Two servo motors inside a robot's forearm drive gears in the wrist, and this part holds them between the forearm's end and the gear case, which both have an outline of about 172 x 118 mm. From the forearm's axis the motors sit 32 mm to each side, the left one 0.4 mm low and the right one 0.4 mm high; each has a 50 mm pilot 3 mm long, four M5 screws on a 70 mm circle, and a pinion 34.5 mm across whose teeth start 16.5 mm beyond the motor's face. Four M8 screws at y ±20, z ±48 and two 6 mm dowels at z ±49 pass from gear case to forearm, whose mouth is 136 x 76 mm; the joint carries 170 N m of twist, must keep water out, and is needed 1,200 times a year. In its face toward the plate, the gear case has an O-ring of its own round each of its two gear pockets.

The plate sets the distance between pinions and wheels, so flatness and hole position matter most. It is milled from 6061-T6 plate, with both pilots and the lower dowel hole cut from the same side.

It is 12 mm thick. The pinions' teeth clear it by 4.5 mm, and the M5 holes, about 11.2 mm deep with their tips, stay blind, so grease from the gear case can't follow the screws. Bores of 37 mm let the pinions through.

The lower dowel has a round hole. The upper one has a slot, 6.05 mm wide and 0.6 mm longer, which takes up any difference in pitch between the pieces.

With 15 kN each, the four M8 screws hold 4 × 15 × 0.15 × 52 mm = 468 N m by friction, against 170. An O-ring groove on the forearm's side runs round the mouth, inside the screws. The other face has no groove, since the gear case's O-rings press on it. Only the rim is painted, so that both faces meet bare.

The part in OpenSCAD (millimetres):

```openscad
/*
Motor plate.

X runs along the forearm's axis, Y to its left and Z up. The motors' faces lie at x = 688, and the gear case, here called the fork, begins at x = 700.
*/

$fn = 144;
eps = 0.01;

DRAFT = 1.5;
LEAD_IN = 0.5;
SLOT_PLAY = 0.05;  // a dowel's slot: its width over the nominal size (D10)
SLOT_RUN = 0.3;    // and its run to either side
SCREW_CLEARANCE = 9;
GROOVE = [2.1, 1.15];  // width and depth of an O-ring's groove

MOTOR_BORE = 50;
MOTOR_PCD = 70;
MOTOR_SCREW = 5;
MOTOR_SCREW_PITCH = 0.8;
MOTOR_PILOT = 3;
GEAR_MODULE = 1.5;
PINION_TEETH = 21;
WHEEL_TEETH = 21;

FOREARM_END = 688;
FORK_ROOT = 700;
PLATE_THICK = FORK_ROOT - FOREARM_END;
PLATE_HALF_WIDTH = 86;
PLATE_HALF_HEIGHT = 59;
FULLNESS = 4;
FORK_SCREWS = [for (y = [-20, 20], z = [-48, 48]) [y, z]];
FORK_DOWELS = [[0, -49], [0, 49]];
FORK_DOWEL = 6;

WRIST_PINION_AT = [56, 20];
WRIST_MOTOR_SIDE = 32;
WRIST_CENTRES = GEAR_MODULE * (PINION_TEETH + WHEEL_TEETH) / 2;
MESH_ANGLE = -acos((WRIST_MOTOR_SIDE - WRIST_PINION_AT[0]) / WRIST_CENTRES);
WRIST_MOTOR = WRIST_PINION_AT + WRIST_CENTRES * [cos(MESH_ANGLE), sin(MESH_ANGLE)];
WRIST_MOTORS = [WRIST_MOTOR, -WRIST_MOTOR];
MOUTH_O_RING = [58, 26.5];
MOUTH_O_RING_R = 14;

// Slopes of a smooth cubic curve at its spots, from the second spot on.
function slopes(spots, last, c, d, i = 1) =
    i == len(spots) - 1 ? [last] :
    let (c2 = 1 / (4 - c),
         d2 = (3 * (spots[i + 1] - spots[i - 1]) - d) * c2,
         rest = slopes(spots, last, c2, d2, i + 1))
    concat([d2 - c2 * rest[0]], rest);

// A smooth curve through the spots, with given slopes at both ends.
function spline(spots, first, last, steps = 24) =
    let (m = concat([first], slopes(spots, last, 0, first)), n = len(spots) - 1)
    concat([for (i = [0 : n - 1], k = [0 : steps - 1])
        let (t = k / steps, t2 = t * t, t3 = t2 * t)
        spots[i] * (2 * t3 - 3 * t2 + 1) + m[i] * (t3 - 2 * t2 + t)
            + spots[i + 1] * (3 * t2 - 2 * t3) + m[i + 1] * (t3 - t2)],
        [spots[n]]);

// One side of the rounded section; its fullness is 2 for an ellipse and 6 for nearly a rectangle.
function section_side(high, half, fullness, slope) =
    let (lean = min(slope * high, 0.6 * half),
         fine = [for (k = [0 : 400])
             let (t = k * 180 / 400,
                  rise = k > 0 && k < 400 ? pow(abs(sin(t)), 2 / fullness) : 0)
             [high * rise, (half - lean * rise) * sign(cos(t)) * pow(abs(cos(t)), 2 / fullness)]],
         run = [for (i = 0, s = 0; i <= 400;
                     s = s + (i < 400 ? norm(fine[i + 1] - fine[i]) : 0), i = i + 1) s],
         ys = [for (i = [0 : 400]) [run[i], fine[i][0]]],
         zs = [for (i = [0 : 400]) [run[i], fine[i][1]]],
         span = run[400] / 12,
         spots = [for (k = [0 : 12]) [lookup(k * span, ys), lookup(k * span, zs)]],
         pull = span / norm([high, lean]))
    spline(spots, [high, -lean] * pull, [-high, -lean] * pull);

// Both halves lean in from the parting.
module cross_section() {
    side = section_side(PLATE_HALF_WIDTH, PLATE_HALF_HEIGHT, FULLNESS, tan(DRAFT));
    polygon(concat(side, [for (i = [len(side) - 2 : -1 : 1]) [-side[i][0], side[i][1]]]));
}

// An H7 bore with a lead-in.
module seat(d, depth) {
    rotate_extrude()
        polygon([[0, -eps], [d / 2 + LEAD_IN + eps, -eps], [d / 2, LEAD_IN], [d / 2, depth], [0, depth]]);
}

module tapped(size, depth, pitch) {
    drill = size - pitch;
    full = depth + 3 * pitch;
    rotate_extrude()
        polygon([[0, -eps], [size / 2, -eps], [size / 2, depth], [drill / 2, depth],
                 [drill / 2, full], [0, full + 0.3 * drill]]);
}

module through(d) {
    translate([0, 0, -1])
        cylinder(d = d, h = PLATE_THICK + 2);
}

// The outline round the O-ring's corners.
module mouth(r) {
    hull()
        for (y = [-1, 1], z = [-1, 1])
            translate([y * MOUTH_O_RING[0], z * MOUTH_O_RING[1]])
                circle(r);
}

// The face groove for an O-ring.
module groove() {
    translate([0, 0, -eps])
        linear_extrude(GROOVE[1] + eps)
            difference() {
                mouth(MOUTH_O_RING_R + GROOVE[0]);
                mouth(MOUTH_O_RING_R);
            }
}

// Its flanks hold a dowel, which finds its own place along it.
module dowel_slot(d) {
    hull()
        for (run = [-SLOT_RUN, SLOT_RUN])
            translate([0, run, 0])
                through(d + SLOT_PLAY);
}

module motor_cuts() {
    seat(MOTOR_BORE, MOTOR_PILOT + 1);
    translate([0, 0, MOTOR_PILOT + 1 - eps])
        cylinder(d = 37, h = PLATE_THICK - MOTOR_PILOT + eps);
    for (a = [45 : 90 : 315])
        rotate([0, 0, a])
            translate([MOTOR_PCD / 2, 0, 0])
                tapped(MOTOR_SCREW, 7.5, MOTOR_SCREW_PITCH);
}

// Drawn with the motors' face at z = 0, then stood up along X.
module plate() {
    difference() {
        linear_extrude(PLATE_THICK)
            cross_section();
        for (m = WRIST_MOTORS)
            translate(m)
                motor_cuts();
        groove();
        for (s = FORK_SCREWS)
            translate(s)
                through(SCREW_CLEARANCE);
        // A hole for the fork's lower dowel and a slot for its upper one
        translate(FORK_DOWELS[0])
            through(FORK_DOWEL);
        translate(FORK_DOWELS[1])
            dowel_slot(FORK_DOWEL);
    }
}

translate([FOREARM_END, 0, 0])
    rotate([90, 0, 90])
        plate();
```
